A rider's left heel must be kept off the chain and swingarm. Design the guard that does it.

Measure from the lower frame hole, x rearward and y up, in mm. The guard lies on a flat tab with two M6 threads at (72, 93.5) and (109, 101), 8 mm deep. Next to the rear thread the footrest plate stands 7 mm proud of the tab, with a hollow of 9 mm radius about that thread. From the hollow this proud edge runs straight forward below the front thread, from (111, 92.2) through (60, 80.7). The footrest's axis is at (126, 88), and its 24 mm boss stands equally proud.

Protection must reach at least y = 188. A boot heel is about 70 mm wide and may push sideways with 50 N at the top. Expect rain and road salt. Keep the weight down. Yearly need: 400.

A heel 70 mm wide can't pass a smaller opening, so a frame is enough and the middle can go. I use 5 mm 7075-T6 with one large window, less than 60 mm across. The rim is 8 to 12 mm wide along the long sides, and the top reaches y = 205.

With 50 N at the top, about 100 mm above the root, the 9 mm rear rim taken alone sees 5 N m / 35 mm³ = 143 MPa. That is well below this alloy's yield.

Round the rear screw the foot has a radius of 8.5 mm, which leaves 0.5 mm to the plate's hollow. The rear edge then curves round above the footrest boss. Both screw holes are 6.6 mm.

The blank is laser cut with stock left on, then outline and window are milled. Both faces get 0.8 mm chamfers, since boots rub on them, and the part is anodised against salt.

CAD program (CadQuery, mm):

```python
"""Left guard."""

import math
import cadquery as cq


def polar(radius, angle, about=(0, 0)):
    return about[0] + radius * math.cos(math.radians(angle)), about[1] + radius * math.sin(math.radians(angle))


CLEAR = {6: 6.6, 8: 8.5, 10: 10.5}  # clearance holes
REAR_SCREW, LEDGE_R = (109, 101), 9
LEFT_SCREWS = [(72, 93.5), REAR_SCREW]
GUARD_T, GUARD_EDGE = 5, 0.8
GUARD_FOOT = [(68.5, 88, 4.5), (*REAR_SCREW, LEDGE_R - 0.5)]
LEFT_GUARD = GUARD_FOOT + [(148, 99, -30), (140, 136, 7), (153, 199, 6), (155, 172, 32), (116, 128, 45)]
LEFT_WINDOW = [(79.5, 102, 4), (106, 111.5, 4), (148, 99, -39), (133.5, 141, 5), (143, 184, 3.5), (116, 128, 37)]


def outline(circles):
    """The closed wire that runs round the circles, tangent to each."""
    following = circles[1:] + circles[:1]
    ways = [math.degrees(math.atan2(b[1] - a[1], b[0] - a[0]) - math.asin((b[2] - a[2]) / math.dist(a[:2], b[:2]))) for a, b in zip(circles, following)]
    x, y, r = circles[0]
    wire = cq.Workplane("XY").moveTo(*polar(r, ways[0] - 90, (x, y)))
    for (x, y, r), way, next_way in zip(following, ways, ways[1:] + ways[:1]):
        wire = wire.lineTo(*polar(r, way - 90, (x, y))).tangentArcPoint(polar(r, next_way - 90, (x, y)), relative=False)
    return wire.close()


body = outline(LEFT_GUARD).extrude(GUARD_T).cut(outline(LEFT_WINDOW).extrude(GUARD_T))
body = body.faces("|Z").edges().chamfer(GUARD_EDGE)

result = (
    body.faces(">Z")
    .workplane(origin=(0, 0, GUARD_T))
    .pushPoints(LEFT_SCREWS)
    .hole(CLEAR[6])
)
```
